Three bars make up a warning triangle, and each needs a red strip that sends headlight beams back to the driver without power. The strip lies in a tray 356.4 x 32.3 mm, on a ledge. Inside the ledge the tray is 29 mm wide and at least 2.4 mm deep, except for the first 13.7 mm at one end, which is solid. Seen from the front with that end on the left, the rim has a notch in the middle of its lower edge, 12 mm long and 0.6 mm deep. Another bar sweeps past 4.0 mm in front of the ledge. The trays are ASA, and the strip will be joined to them for good, with a watertight edge. It sits in sun and rain from -10 to 60 °C. One design has to serve all three bars, 30,000 pieces a year.

Acrylic is clear, takes red dye, stands sunlight and can be welded to ASA by ultrasound, which also seals the edge. A flat back edge would melt unevenly and could leak, so the back has a pointed ridge all round, 0.4 mm high and 0.5 mm wide, with its point 0.75 mm in from the edge. It lands on the ledge, along the long sides in the middle of the 1.5 mm that the strip covers, and melts first, into a film under 0.1 mm thick.

The light is returned by cube corners on the back, seen through a flat front that rain washes clean. Each is a three-sided pyramid with a 5.4 mm base edge. Its three faces are square to each other when its height is 5.4 / √6 = 2.2 mm, and that just fits the 2.4 mm behind the ledge. Six rows are 28.1 mm wide, inside the 29 mm opening. They start 14.5 mm from the end with the solid floor, and there are 738 in all.

The plate is 355 x 32 x 2 mm. That leaves 0.7 mm at each end for the two plastics' shrinkage. A bead 0.4 mm high runs round the front, so with the film at least 1.5 mm remain to the passing bar. Shallow grooves and round pads divide the face into five fields.

A gate 8 mm wide in the middle of the long edge that faces the notch fills the strip both ways, and the notch takes its stub. The model doesn't have this gate yet.

CAD program (CadQuery, mm):

```python
"""Lens. Cube corners behind a flat face send the light back the way it came. The bar in front passes clear of the bead and of that face."""

import math
import cadquery as cq

BAR_HUB = 15
LENS_L, LENS_W, LENS_R, LENS_START = 355, 32, 3, -4
FIELDS, FIELD_L, ROUND_D, ROUND_H, BEAD_W, BEAD_H = 5, 60, 26, 0.2, 1.6, 0.4
LENS_T = 2
END_PLAY, END_LEDGE = 0.7, 2.2  # at each end of a lens, for the shrinkage of two resins
MARK, MARK_X = 8, 14.5
PRISM_SIDE, PRISM_ROWS = 5.4, 6
PRISM_H = PRISM_SIDE / math.sqrt(6)
RIDGE_H, RIDGE_W, RIDGE_IN = 0.4, 0.5, 0.75  # energy director of the weld; its point stands RIDGE_IN from the edge


def oblong(length, width, r):
    return cq.Sketch().rect(length, width).vertices().fillet(r)


def polar(r, angle):
    return r * math.cos(math.radians(angle)), r * math.sin(math.radians(angle))


def draw(outline, z0, z1, draft):
    """Extrudes an outline from z0 to z1; it narrows by the draft on its way."""
    return cq.Workplane("XY", origin=(0, 0, z0)).placeSketch(outline).extrude(z1 - z0, taper=draft)


def lens_outline(more=0):
    return oblong(LENS_L + 2 * more, LENS_W + 2 * more, LENS_R + more)


top, row_h, reach = LENS_T + BEAD_H, PRISM_SIDE * math.sqrt(3) / 2, PRISM_SIDE / math.sqrt(3)
first, last = BAR_HUB / 2 + 3 - LENS_START - LENS_L / 2 + PRISM_SIDE / 2, LENS_L / 2 - END_LEDGE - END_PLAY - 1 - PRISM_SIDE / 2
cells = [(first + k * PRISM_SIDE / 2, row - PRISM_ROWS / 2, (k + row) % 2) for k in range(int(2 * (last - first) / PRISM_SIDE) + 1) for row in range(PRISM_ROWS)]

a, b, c = [cq.Vector(*polar(reach, angle), 0) for angle in (90, 210, 330)]
tip = cq.Vector(0, 0, -PRISM_H)
sides = [
    cq.Face.makeFromWires(cq.Wire.makePolygon(points, close=True))
    for points in ([a, b, c], [a, b, tip], [b, c, tip], [c, a, tip])
]
corner = cq.Solid.makeSolid(cq.Shell.makeShell(sides))
corners = cq.Workplane("XY").newObject(
    [
        corner.moved(cq.Location(cq.Vector(x, (row + (1 + down) / 3) * row_h, 0), cq.Vector(0, 0, 1), 180 * down))
        for x, row, down in cells
    ]
)

grooves = (
    cq.Workplane("XY", origin=(0, 0, LENS_T))
    .rarray(FIELD_L, 1, FIELDS - 1, 1)
    .rect(0.8, LENS_W - 2 * BEAD_W - 1)
    .extrude(-0.2, taper=45)
)
rounds = (
    cq.Workplane("XY", origin=(0, 0, LENS_T))
    .rarray(FIELD_L, 1, FIELDS, 1)
    .circle(ROUND_D / 2)
    .extrude(ROUND_H, taper=45)
)
mark = draw(oblong(MARK, MARK, 1), LENS_T, top - 0.05, 30).translate((MARK_X - LENS_L / 2, 0, 0))

# the ridge lands on the ledge and melts first; its point is 0.04 wide
ridge = draw(lens_outline(RIDGE_W / 2 - RIDGE_IN), 0, -RIDGE_H, 30).cut(
    draw(lens_outline(-RIDGE_W / 2 - RIDGE_IN), 0, -RIDGE_H, -30)
)

lens = (
    draw(lens_outline(), 0, top, 2)
    .faces(">Z")
    .edges()
    .fillet(0.6)
    .cut(draw(lens_outline(-BEAD_W), top, LENS_T, 30))
    .cut(grooves)
    .union(rounds)
    .union(mark)
    .union(ridge)
    .union(corners)
)

result = lens
```
